Design the lid of a drone's rear equipment bay. It also carries the GPS and the catch that holds the neighbouring battery hatch.

Datum: centre of the lid's underside, x across, y aft.
- It sits on a frame of 102 x 194 mm with pilot holes at x = ±46, y = -91, 0, 91 for 2.2 mm screws. Frame and lid may each be a few tenths out. The frame's corner pads begin at x = ±43, and its ledge lies 4.3 mm down.
- GPS, 26 x 26 x 8 mm, taped underneath at y = -8, with a clear view of the sky.
- Catch: turns on an M3 screw at y = -88, with a nut of 5.5 mm across flats below. It pulls up with 15 N, must click at both ends of a half turn and stop there. Its underside has dimples 7 mm each side of the screw, and a track of 4.2 mm radius, 1.5 mm deep.
- The bay needs an air opening of at least 150 mm² near the rear.
- A buzzer, 18 x 11 mm, stands in the open just behind the lid, at x = 45, y = 104.5.

Sun, rain, 300 a year.

PA12, printed, gives me a thin lid with everything built onto it, and the GPS can see through nylon. The plate is 104 x 196 x 1.2 mm. Its screw holes are 2.9 mm for 2.2 mm screws, which takes up the scatter between two printed parts.

The plate alone is too soft at the catch. Two ribs, 84 mm long, 2.4 mm thick and 4 mm deep, run either side of the nut. They stop short of the corner pads and clear the ledge. With 15 N in the middle of a 92 mm span the moment is 345 N mm, and ribs and plate together see about 12 MPa.

On top, two nubs 0.3 mm high click into the catch's dimples, and a pin 2.2 mm across and 1.2 mm high runs in its track and ends the turn.

A low fence of 26.4 mm locates the GPS. At the rear the bay breathes through a slot of 40 x 6 mm with a sill 2 mm high along its rear edge, under a hood 7 mm high inside. The hood is closed at the front and sides and reaches 10 mm past the sill; over the sill 40 x 5 = 200 mm² stay open for the air.

The hood is there for the rain. A sunken ramp of 40 x 24 mm would be flatter, but all that falls on it would run down into the bay: about 10 ml in 10 mm of rain. Small vents in the plate would add their share, so apart from the screws' holes the slot is the only opening; the buzzer is outside and needs none. Rain that drives in from behind, flatter than 27° to the lid, can still get over the sill.

The model, in CadQuery:

```python
"""Rear cover. The origin is the centre of its underside; COVER_Y, CATCH_Y and GPS_Y are counted along the drone, from a point 165 mm ahead of that."""

import cadquery as cq

SIDES = (1, -1)  # right, left
COVER_T = 1.2
WALL = 1.2
COVER, COVER_Y = (104, 196), 165
COVER_SCREWS = [(s * 46, y) for s in SIDES for y in (-91, 0, 91)]
COVER_CLEAR = 2.9  # its screws' holes take up the scatter between the printed cover and its printed frame
CATCH_Y = 77
NUB_X, NUB_D, NUB_H = 7, 2, 0.3  # two nubs on the cover click into the catch's dimples, shut and open
STOP_X, STOP_D, STOP_H = 4.2, 2.2, 1.2  # a pin on the cover ends its half turn
GPS, GPS_Y = (26, 26), 157
AFT = (True, False, False)  # aft and up
VENT_W, SILL_H = 40, 2  # the sill behind the air slot stops water that runs on the lid
HOOD_H, HOOD_REACH = 7, 10  # height inside, and reach past the sill, against rain


vent, panel = (68, 74), 2
hood = (vent[0] - WALL, vent[1] + WALL + HOOD_REACH)
cover = (
    cq.Workplane("XY")
    .rect(*COVER)
    .extrude(COVER_T)
    .edges("|Z")
    .fillet(3)
    .faces(">Z")
    .edges()
    .chamfer(0.4)
)

# hood over the vent, open to the rear
cover = cover.union(
    cq.Workplane("XY", origin=(0, hood[0], COVER_T)).box(
        VENT_W + 2 * WALL, hood[1] - hood[0], HOOD_H + WALL, centered=AFT
    )
)
cover = cover.cut(
    cq.Workplane("XY", origin=(0, vent[0], COVER_T)).box(
        VENT_W, hood[1] - vent[0], HOOD_H, centered=AFT
    )
)
# sill
cover = cover.union(
    cq.Workplane("XY", origin=(0, vent[1], COVER_T)).box(VENT_W, WALL, SILL_H, centered=AFT)
)

# the panel over the GPS
top = cq.Workplane("XY", origin=(0, panel, COVER_T))
groove = (
    top.rect(48, 70)
    .extrude(-0.35)
    .edges("|Z")
    .fillet(4)
    .cut(top.rect(46, 68).extrude(-0.35).edges("|Z").fillet(3))
)
cover = cover.cut(groove)
cover = cover.cut(top.center(0, 40).slot2D(34, 1).extrude(-0.35))

# fence for the GPS
cover = cover.union(
    cq.Workplane("XY", origin=(0, GPS_Y - COVER_Y, 0))
    .rect(GPS[0] + 0.4 + 2 * WALL, GPS[1] + 0.4 + 2 * WALL)
    .rect(GPS[0] + 0.4, GPS[1] + 0.4)
    .extrude(-2.5)
)

# ribs that carry the catch
cover = cover.union(
    cq.Workplane("XY")
    .pushPoints([(0, CATCH_Y - COVER_Y + s * 5.5) for s in SIDES])
    .rect(84, 2.4)
    .extrude(-4)
)

# air slot under the hood
cover = cover.cut(
    cq.Workplane("XY")
    .center(0, sum(vent) / 2)
    .rect(VENT_W, vent[1] - vent[0])
    .extrude(COVER_T)
)
cover = cover.cut(
    cq.Workplane("XY").pushPoints(COVER_SCREWS).circle(COVER_CLEAR / 2).extrude(COVER_T)
)
cover = cover.cut(cq.Workplane("XY").center(0, CATCH_Y - COVER_Y).circle(1.6).extrude(COVER_T))

# nubs and stop pin under the catch
for s in SIDES:
    cover = cover.union(
        cq.Workplane(
            obj=cq.Solid.makeCone(
                NUB_D / 2,
                NUB_D / 2 - 0.36,
                NUB_H,
                pnt=cq.Vector(s * NUB_X, CATCH_Y - COVER_Y, COVER_T),
            )
        )
    )
cover = cover.union(
    cq.Workplane("XY", origin=(STOP_X, CATCH_Y - COVER_Y, COVER_T))
    .circle(STOP_D / 2)
    .extrude(STOP_H)
)

result = cover
```
